Our sheet folder's pedal has a tread in front and a lever arm in each upright. Each side needs a member to link them. Positions are for the trodden pedal, from the bend line and the machine's middle.

The arm is a steel plate with its inner face 665 mm out. Its limb runs from 26 mm ahead to 62 mm behind, 14 to 74 mm above the floor. In front, a straight steel box tube, 60 mm high and 30 mm wide, lies across the middle, 315 mm ahead; its axis ends 100 mm out. The tread rests on top at 74 mm and is 460 mm wide.

Behind you, a fixed base tube's front face lies 242 mm ahead at 100 mm out and sweeps back at 28.5°.

A foot presses with up to 850 N at the middle, and the pedal swings through 38°. Unheated shops, 1,000 pieces a year.

I run a straight tube from the end of the middle piece to the arm, swept at 28.5° like the base tube behind it. The two stay 49 mm apart along their length. At the arm the sawn end covers 25 mm ahead to 9 mm behind the bend line, so it lies wholly on the limb.

The section is 60 x 30 x 3 mm, as high as the middle piece, so that the tread lies flat on both. Each side carries 425 N. As a 643 mm cantilever it bends with 273 N m, or 39 N/mm² at a section modulus of 7,060 mm³. Laid flat, it would have only 4,640 mm³.

The front end is sawn at 14.25°, half the bend, so that its face matches the middle piece's. The other end is sawn at 28.5° to lie flat on the arm. S235 tube needs only the saw, welding and paint. Turned over, it fits the opposite side.

The part in build123d (millimetres):

```python
"""Yoke tube, drawn along x with z up.

The origin is where its axis meets the middle piece's: 100 mm out, 315 mm ahead and 44 mm above the floor.
On the pedal's right side, x is turned 28.5 degrees to the rear."""

import math
from build123d import *

UPRIGHT_X = 675
VEE = 28.5  # sweep of the base tubes and the pedal's yoke
TUBE_W, TUBE_H, TUBE_WALL, TUBE_R = 30, 60, 3, 4.5
ARM_T = 20
YOKE_MIDDLE = 200
YOKE_TUBE_L = (UPRIGHT_X - (ARM_T + YOKE_MIDDLE) / 2) / math.cos(math.radians(VEE))


def polar(length, degrees, start=(0, 0)):
    return (start[0] + length * math.cos(math.radians(degrees)), start[1] + length * math.sin(math.radians(degrees)))


def box_section(w, h, wall=TUBE_WALL, r=TUBE_R, plane=Plane.XY):
    with BuildSketch(plane) as section:
        RectangleRounded(w, h, r)
        RectangleRounded(w - 2 * wall, h - 2 * wall, r - wall, mode=Mode.SUBTRACT)
    return section.sketch


length = YOKE_TUBE_L
start = -VEE / 2
end = -VEE

with BuildPart() as tube:
    extrude(box_section(TUBE_W, TUBE_H, plane=Plane.YZ.offset(-TUBE_W)), length + 2 * TUBE_W)
    split(bisect_by=Plane((0, 0, 0), z_dir=(*polar(1, start), 0)), keep=Keep.TOP)
    split(bisect_by=Plane((length, 0, 0), z_dir=(*polar(1, end), 0)), keep=Keep.BOTTOM)

result = tube.part
```
